- Job: gives a fuel or hydraulic-oil tank a drain at its lowest face.
- The tank's floor is 3 mm steel with a 13 mm hole. It stands 15.5 mm above the machine's base plate.
- Right under the hole, the base plate has a 44 mm opening, through which the drain is worked from below.
- Closed by a bought magnetic plug, M12 x 12 mm, with an 18 mm hexagon and a sealing washer.
- No leaks under vibration; the plug is opened at every oil change.
- Two per machine, 1,200 a year.

A 3 mm tank floor is too thin for an M12 thread that is opened again and again, so the thread needs a piece of its own. I turn it from 25.4 mm S355 bar, which welds oil-tight to the tank.

It is 15.5 mm long, the whole gap under the tank. All 12 mm of the plug's thread is then in steel, and the lower face ends level with the top of the base plate. The plug's head hangs in the 44 mm opening, where a socket reaches it.

The 12 mm bore is for the M12 thread and leaves a wall of 6.7 mm. The end face is wider than the 18 mm hexagon, so the washer has a full, flat seat. Both ends have a 0.5 mm chamfer.

The part in CadQuery (millimetres):

```python
"""Drain boss."""

import cadquery as cq

SPACER = 15.5

outer = 25.4
bore = 12
edge = 0.5

result = (
    cq.Workplane("XY")
    .circle(outer / 2)
    .extrude(SPACER)
    .faces("|Z")
    .edges()
    .chamfer(edge)
    .faces(">Z")
    .workplane()
    .hole(bore)
)
```
